- Round ear on the side of a robot's head. It also hides and clamps the two screws that hold a bracket inside.
- Datum: the ear's axis, on the head's flat side, a nearly round land 90 mm wide and 96 mm high.
- Two M4 x 12 button-head screws, 12 mm either side of the axis, pass through 5 mm of head wall and bracket into nuts. Heads are 7.6 mm across and 2.2 mm high.
- A domed lens, 65.8 mm across with a straight rim 3 mm high, is taped on the outside over the screws and peeled off for service.
- Knocks and wiping only.
- Colour: purple.
- Needed: 240 a year.

Everything here is round except two screw holes and a notch, and 240 a year do not pay for a mould. I turn the ear from ABS bar, drill the holes in a jig and paint it.

It is 90 mm across, so it covers the flat land over its full width, and 14 mm high, with the outer edge rounded to 8 mm. The lens drops into a recess 66 mm across and 3 mm deep, which swallows its straight rim and leaves only the dome showing. It rests on a ledge 4 mm wide, where the tape goes. The gap round the sunk rim is only 0.1 mm, too narrow for a blade, so a notch at the recess's edge lets a small screwdriver under the lens to peel it off. It is 8 mm wide and 6 mm deep from the front face, which is 3 mm below the lens, and is cut 2 mm into the ledge and 3 mm into the wall outside it. The ledge's inner 2 mm stay whole, so that the tape still closes all round and wiping wets no screws. The notch lies in line with the screws, so that it faces the back of the head on either side. It is milled in the drilling jig with a 5 mm cutter, before painting.

Inside the ledge the ear is hollowed further, down to a 4 mm floor. That leaves 7 mm under the lens for heads 2.2 mm high. It also lets the M4 x 12 screws reach 3 mm past the 5 mm of wall and bracket, into the nuts.

The model, in build123d:

```python
"""Ear."""

from build123d import *

LOW = (Align.CENTER, Align.CENTER, Align.MIN)
SIDES = (1, -1)
CLEAR = {3: 3.4, 4: 4.5, 5: 5.5, 6: 6.6, 8: 9}  # clearance holes
EAR_D = 90
EAR_H = 14
EAR_LENS_D = 66
EAR_SCREWS = 24
EAR_EDGE, EAR_FLOOR, EAR_SEAT, EAR_LEDGE = 8, 4, 3, 4
NOTCH_W, NOTCH_DEPTH, NOTCH_IN, NOTCH_OUT = 8, 6, 2, 3  # the last two run from the recess's edge into the ledge and the wall

with BuildPart() as ear:
    Cylinder(EAR_D / 2, EAR_H, align=LOW)
    fillet(ear.edges().group_by(Axis.Z)[-1], EAR_EDGE)
    with Locations((0, 0, EAR_H)):
        CounterBoreHole(EAR_LENS_D / 2 - EAR_LEDGE, EAR_LENS_D / 2, EAR_SEAT, EAR_H - EAR_FLOOR)
    with Locations([(s * EAR_SCREWS / 2, 0) for s in SIDES]):
        Hole(CLEAR[4] / 2)
    with BuildSketch(Plane.XY.offset(EAR_H)):  # a screwdriver lifts the lens here
        with Locations((EAR_LENS_D / 2 + (NOTCH_OUT - NOTCH_IN) / 2, 0)):
            SlotOverall(NOTCH_W, NOTCH_IN + NOTCH_OUT, rotation=90)
    extrude(amount=-NOTCH_DEPTH, mode=Mode.SUBTRACT)

result = ear.part
```
